Each corner of the robot's outer shell is screwed to an upright steel lug, which stands on the 1 mm steel roof of a wheel well. Please design the piece that stops this lug from tearing the thin roof.

Take the lug's back face and the roof's level part as zero. The lug is 18 wide, 5 thick and 25 high, and its M5 screw sits 16 up, on the lug's centre line. Behind the lug the roof runs level for 22, then rises at 50°, with a 3 mm radius in the bend. The screw's end may stick out behind the lug, so keep 4 mm clear of its axis. The shell's foam seal lies on the roof behind the lug, from 1 mm outboard of the screw's axis outward; keep off it too.

Load: 150 N at the screw, along its axis, either way. The place is damp and gets coated with the frame. Four corners a robot make 480 a year.

At the screw, 150 N makes 150 × 16 = 2.4 N m at the lug's foot. Over the lug's own 18 mm width, a 1 mm roof has a section modulus of 3 mm³, so the stress would be 800 MPa. The moment has to go elsewhere.

A 3 mm S235 plate stands on edge behind the lug and fills the corner between lug, level roof and slope. It stiffens the bend and leads the load into the foot of the slope, instead of leaving the level part to bend alone. The slope still bends: of a level 150 N, 150 × cos 50° = 96 N runs along it, but 150 × sin 50° = 115 N presses square to it. Its stress isn't worked out here, so pull the first welded corner with 150 N both ways, and go on only if the roof springs back. The plate is 21 mm high, so it reaches 5 mm above the screw. Its top edge is 40 mm long and ends on the slope.

The lower corner has a 4 mm radius, which clears the roof's 3 mm bend, so both straight edges lie close for welding. A flat laser-cut blank needs no folding, and at 3 mm thick it fits beside the screw, flush with the lug's inboard edge: 6 mm from the screw's axis and 7 mm from the seal.

The model, in CadQuery:

```python
"""Lug gusset. Leads a corner lug's load into the slope of the wheel well's roof, here called the fender.

Drawn in side view from the robot's zero: x is the robot's y and runs to the rear, y is its z and points up. The lug's back face is at x = -434 and the roof's level part at y = 314. The thickness is centred on z = 0.
"""

import cadquery as cq

FLANGE_Y = 330
TOE_Z = 314
FENDER_TOE = 439
FENDER_TOP = 412
FENDER = [(-FENDER_TOE, TOE_Z), (-412, TOE_Z), (-FLANGE_Y, FENDER_TOP), (-130, FENDER_TOP), (-25, TOE_Z)]
LUG_T = 5
GUSSET_T = 3
SKIN = 2
SHELL_Y = 444
CORNER_SCREW = (247, 330)
LUG_PLAY = 3


def between(a, b, z):
    """Where the line from a to b reaches the height z."""
    return a[0] + (b[0] - a[0]) * (z - a[1]) / (b[1] - a[1])


LUG_BACK = SKIN + LUG_PLAY + LUG_T - SHELL_Y

top = CORNER_SCREW[1] + 5
gusset = (
    cq.Workplane("XY")
    .polyline([(LUG_BACK, TOE_Z), FENDER[1], (between(*FENDER[1:3], top), top), (LUG_BACK, top)])
    .close()
    .extrude(GUSSET_T / 2, both=True)
    .edges("|Z")
    .edges(cq.selectors.NearestToPointSelector((*FENDER[1], 0)))
    .fillet(4)
)

result = gusset
```
